Balls of 40 mm rise in single file through a 44 mm wide upright channel, up to 80 a minute. This part steadies the queue between pushes. It should press each ball lightly, with 1 to 2 N, and let it pass upward more easily than back. The feed wheel carries the queue's weight.

Take the fixing screw's centre as datum. The channel's centre line runs upright, 33 mm to the left. The channel wall is about 2.5 mm thick, its outer face 8.4 mm from the datum. A slot through it runs from 17 to 60 mm above the datum. The screw is 2.9 mm with a 5.5 mm head, in a post 7 mm across whose face lies 0.6 mm behind the plane of the balls' centres.

The part works in dry indoor air with dust, untended. We need 3,000 a year.

A single bent wire does the whole job. I use 1.2 mm hard-drawn stainless wire, which lies on the post with its axis in the plane of the balls' centres.

A hook with a 2.4 mm centre-line radius goes round the screw, and the screw's head clamps it. From there a 51 mm leg leans 18° toward the channel and enters through the slot. It rests on the slot's lower end, which bends it back by 0.3 mm there and by about 1 mm at the knee. A ball pressed against the far wall lifts the leg off that end and holds it 3.6 mm back from its free shape. The force is 3 x 190,000 x 0.102 x 3.6 / 51³ = 1.6 N.

The bending stress at the hook is 1.6 x 51 / 0.17 = 480 MPa. Soft wire of the same steel would take a set, so the wire must be hard drawn.

At the top, a 45° knee turns the last 7 mm away from the balls. A rising ball meets the 18° leg; one that drops back meets the steeper 27° tail. The tip ends 57 mm above the screw, below the slot's upper end.

CAD program (CadQuery, mm):

```python
"""Retaining spring. A pawl of hard-drawn wire; it steadies the queue in the riser, whose weight the wheel bears."""

import math

import cadquery as cq

PAWL_WIRE = 1.2
PAWL_START = 23
PAWL_BENDS = [(0, -185, 2.4), (51, -45, 4), (7, 0, 0)]  # straight, then bend angle and radius


def polar(radius, angle):
    return (radius * math.cos(math.radians(angle)), radius * math.sin(math.radians(angle)))


_, eye_bend, eye_radius = PAWL_BENDS[0]
leg, knee_bend, knee_radius = PAWL_BENDS[1]
tip = PAWL_BENDS[2][0]

eye_start = polar(eye_radius, PAWL_START)
leg_angle = PAWL_START + eye_bend - 90  # the eye winds clockwise
knee_chord = 2 * knee_radius * math.sin(math.radians(abs(knee_bend) / 2))

path = (
    cq.Workplane("XY")
    .moveTo(*eye_start)
    .threePointArc(
        polar(eye_radius, PAWL_START + eye_bend / 2),
        polar(eye_radius, PAWL_START + eye_bend),
    )
    .polarLine(leg, leg_angle)
    .tangentArcPoint(polar(knee_chord, leg_angle + knee_bend / 2), relative=True)
    .polarLine(tip, leg_angle + knee_bend)
)

wire_end = cq.Plane(
    origin=(*eye_start, 0),
    xDir=(0, 0, 1),
    normal=(*polar(1, PAWL_START - 90), 0),
)
spring = cq.Workplane(wire_end).circle(PAWL_WIRE / 2).sweep(path)

result = spring
```
